- When power fails, a 5 mm hex key from below turns this cam 70 degrees clockwise, seen from above. That frees a centrifuge's lid hook. A spring turns the cam back.
- Datum: the cam's axis and the top of its ABS sleeve. Angles run anticlockwise from the right.
- Sleeve: 8.5 mm long, bore 9.3 mm, narrowing to 9.14 at the bottom.
- Stops: two 3.6 mm posts, 10 mm out at ±65.4 degrees, reaching 2.5 mm up.
- Hook: pivot 10 mm left and 25.5 up. Its tail's flat face stands 1.7 mm left, from 4.5 up, 0.5 to 4.75 in front. It must swing 5.4 to 8 degrees.
- A steel edge 2.8 mm up, 5.4 to 8.4 in front, takes the key's thrust.
- Spring leg: 2.3 mm down, pressing outward 8.7 out at 41 degrees when at rest, 9 to 22 N mm. The floor is 3.5 down.
- Water and ethanol may drip in.
- 3,000 a year.

The key has to move the hook far enough, and the cam must then return by itself.

- **Acetal, injection moulded.** It slides in the ABS sleeve without grease. One moulding unites socket, journal, stop, peg and eccentric.
- **Eccentric, 5 mm across and 2.5 mm off the axis.** Over 70 degrees it moves 2 x 2.5 x cos 55° = 2.9 mm sideways. The first 0.6 mm is free play, so the resting cam never touches the hook. The other 2.3 mm, 18 mm below the pivot, swings it about 7 degrees.
- **Wing, 40 degrees wide.** The posts leave 110 degrees, hence 70 of travel. It stops 55 degrees short of dead centre, where the hook could hold the cam.
- **Disc, 15.6 mm.** It reaches 2.4 mm under the steel edge, yet clears the posts by 0.4 mm.
- **Journal, 9 mm at the top.** It has 0.15 mm of play a side and tapers with the bore.
- **Blind hex socket.** The closed disc above it keeps drips out.
- **Peg under the wing.** It takes the spring's leg and ends 0.2 mm above the floor.

The part in FreeCAD (millimetres):

```python
"""Release cam. A 5 mm key from below turns the eccentric against the hook's tail; the wing stops it 55 degrees short of dead centre."""

import math

import FreeCAD as App
import Part
from FreeCAD import Vector

CUP_T = 1.5
CUP_Z = 19.5
CUP_FLOOR = CUP_Z + CUP_T
CAM_D = 9
CAM_Z = 16
CAM_SEAT = 24.5
CAM_TOP = 27
CAM_DISC = 15.6
CAM_TURN, ECCENTRIC, ECCENTRIC_D, ECCENTRIC_H, WING, WING_R = 70, 2.5, 5, 5, 40, 11
PEG_D = 2.4
PEG_R = 9.7
PEG_ANGLE = 45


def polar(radius, angle, z=0):
    a = math.radians(angle)
    return Vector(radius * math.cos(a), radius * math.sin(a), z)


def hexagon(flat_radius, z):
    corner_radius = flat_radius / math.cos(math.pi / 6)
    return Part.makePolygon([polar(corner_radius, 60 * (i % 6), z) for i in range(7)])


# Disc with its wing
start, middle, end = [(CAM_TURN + side * WING) / 2 for side in (-1, 0, 1)]
disc_r = CAM_DISC / 2
outline = Part.Wire([
    Part.Arc(polar(WING_R, start), polar(WING_R, middle), polar(WING_R, end)).toShape(),
    Part.makeLine(polar(WING_R, end), polar(disc_r, end)),
    Part.Arc(polar(disc_r, end), polar(disc_r, middle + 180), polar(disc_r, start)).toShape(),
    Part.makeLine(polar(disc_r, start), polar(WING_R, start)),
])
disc = Part.Face(outline).extrude(Vector(0, 0, CAM_TOP - CAM_SEAT))

# Shaft, peg and eccentric
depth = CAM_SEAT - CAM_Z
shaft = Part.makeCone(CAM_D / 2 - 0.08, CAM_D / 2, depth, Vector(0, 0, -depth))
peg_h = CAM_SEAT - CUP_FLOOR - 0.2
peg = Part.makeCylinder(PEG_D / 2, peg_h, polar(PEG_R, PEG_ANGLE, -peg_h))
eccentric = Part.makeCone(ECCENTRIC_D / 2 + 0.05, ECCENTRIC_D / 2, ECCENTRIC_H,
                          polar(ECCENTRIC, CAM_TURN / 2 - 90, CAM_TOP - CAM_SEAT))
cam = disc.multiFuse([shaft, peg, eccentric]).removeSplitter()

# Tapered key socket with a lead-in
socket = Part.makeLoft([
    hexagon(2.65, -depth),
    hexagon(2.65 - depth * math.tan(math.radians(0.6)), 0),
], True, True)
cam = cam.cut(socket)
cam = cam.cut(Part.makeCone(3.5, 2.5, 1, Vector(0, 0, -depth)))

result = cam.removeSplitter()
Part.show(result)
```
